- The hub is the tilting middle of a camera head's brake. It joins the lens clamp to the shaft and to two stacks of friction plates.
- Datum: shaft axis and mid-width. The shaft is 9.95 mm and runs in two bronze bushes, 12.04 mm outside and 8 mm long.
- A stack of 42 mm plates presses on each side. The hub has to be less than 22 mm wide.
- Two 3 mm m6 pins, 14.5 mm either side of the axis and 23.5 mm above it, stand out on both sides to drive the plates.
- The clamp sits on a flat 29 mm above the axis, held by two M5 screws 9 mm either side of the middle, reaching 7.3 mm in.
- Two fixed 5 mm pins, 12.5 mm either side and 23.5 mm below, must stop the tilt at 90 degrees each way.
- Loads: 6.1 kN of squeeze; 19.4 N m about the shaft, or across it with the brake open.
- The brake should hold as much as it can for its squeeze.

For a given squeeze, brake torque grows with the radius where the plates are pressed. Each side is therefore hollowed 8.5 mm deep between 8 and 17 mm radius, and the boss is sunk 0.5 mm. Only the rim presses, at a mean radius of 18.7 mm; a face reaching in to the boss would work at about 14. The rim's 400 mm² see 15 MPa.

The hollows leave a 4 mm web, which is the weak spot when the load acts sideways with the brake open: an estimated 100 MPa, still to be tested.

It is 6061-T6, milled from flat bar on both sides and anodised. The bushes press into a 12 mm bore and the pins into 2.98 mm holes. The sides are flat and 21 mm from the axis, so at 90 degrees they land on the stop pins, whose tops are 21 mm below it. The M5 threads are 8.6 mm deep, past the screws' tips, and end in the solid rim.

The part in FreeCAD (millimetres):

```python
"""Hub."""

import FreeCAD as App
import Part
from FreeCAD import Vector
from math import radians, tan

PITCH = {3: 0.5, 4: 0.7, 5: 0.8, 6: 1, 8: 1.25}
POINT_SLOPE = tan(radians(20))  # of a 140 degree drill
DISC_R = 21
PIN_GRIP = 0.02
HUB_W, HUB_TOP, HUB_EDGE, HUB_CORNER = 21, 29, 0.6, 1.5
HUB_PIN_D = 3
HUB_PIN_Y = 14.5
HUB_PIN_Z = 23.5
HOLLOW_R0 = 8
HOLLOW_R1 = 17
HOLLOW_DEPTH = 8.5
BOSS_SUNK = 0.5
BUSH_D = 12
FLOOR_Z = 9
MOUNT_M = 5
MOUNT_L = 16
MOUNT_Y = 9
MOUNT_DEPTH = MOUNT_L - FLOOR_Z + 2 * PITCH[MOUNT_M]


def tapped(m, depth):
    """A blind metric thread from y = 0 downward, drilled two pitches deeper."""
    drill_r = (m - PITCH[m]) / 2
    drill_depth = depth + 2 * PITCH[m]
    down = Vector(0, -1, 0)
    thread = Part.makeCylinder(m / 2, depth, Vector(0, 0, 0), down)
    drill = Part.makeCylinder(drill_r, drill_depth - depth, Vector(0, -depth, 0), down)
    point = Part.makeCone(drill_r, 0, drill_r * POINT_SLOPE, Vector(0, -drill_depth, 0), down)
    return thread.multiFuse([drill, point])


bottom = -HUB_W / 2
arc = Part.Arc(
    Vector(-DISC_R, 0, bottom), Vector(0, -DISC_R, bottom), Vector(DISC_R, 0, bottom)
).toShape()
sides = Part.makePolygon([
    Vector(DISC_R, 0, bottom),
    Vector(DISC_R, HUB_TOP - HUB_CORNER, bottom),
    Vector(DISC_R - HUB_CORNER, HUB_TOP, bottom),
    Vector(-DISC_R + HUB_CORNER, HUB_TOP, bottom),
    Vector(-DISC_R, HUB_TOP - HUB_CORNER, bottom),
    Vector(-DISC_R, 0, bottom),
])
hub = Part.Face(Part.Wire([arc] + sides.Edges)).extrude(Vector(0, 0, HUB_W))
rims = [e for e in hub.Edges if abs(e.Vertexes[0].Z - e.Vertexes[-1].Z) < 1e-6]
hub = hub.makeChamfer(HUB_EDGE, rims)

hub = hub.cut(Part.makeCylinder(BUSH_D / 2, HUB_W + 2, Vector(0, 0, bottom - 1)))
for x in (-HUB_PIN_Y, HUB_PIN_Y):
    hub = hub.cut(
        Part.makeCylinder((HUB_PIN_D - PIN_GRIP) / 2, HUB_W + 2, Vector(x, HUB_PIN_Z, bottom - 1))
    )

for side in (1, -1):  # hollow sides and sunk bosses put the squeeze on the plates' rims
    floor = Vector(0, 0, side * (HUB_W / 2 - HOLLOW_DEPTH))
    outward = Vector(0, 0, side)
    hollow = Part.makeCylinder(HOLLOW_R1, HOLLOW_DEPTH, floor, outward)
    boss = Part.makeCylinder(HOLLOW_R0, HOLLOW_DEPTH - BOSS_SUNK, floor, outward)
    hub = hub.cut(hollow.cut(boss))

for x in (-MOUNT_Y, MOUNT_Y):
    hub = hub.cut(tapped(MOUNT_M, MOUNT_DEPTH).translated(Vector(x, HUB_TOP, 0)))

result = hub.removeSplitter()
Part.show(result)
```
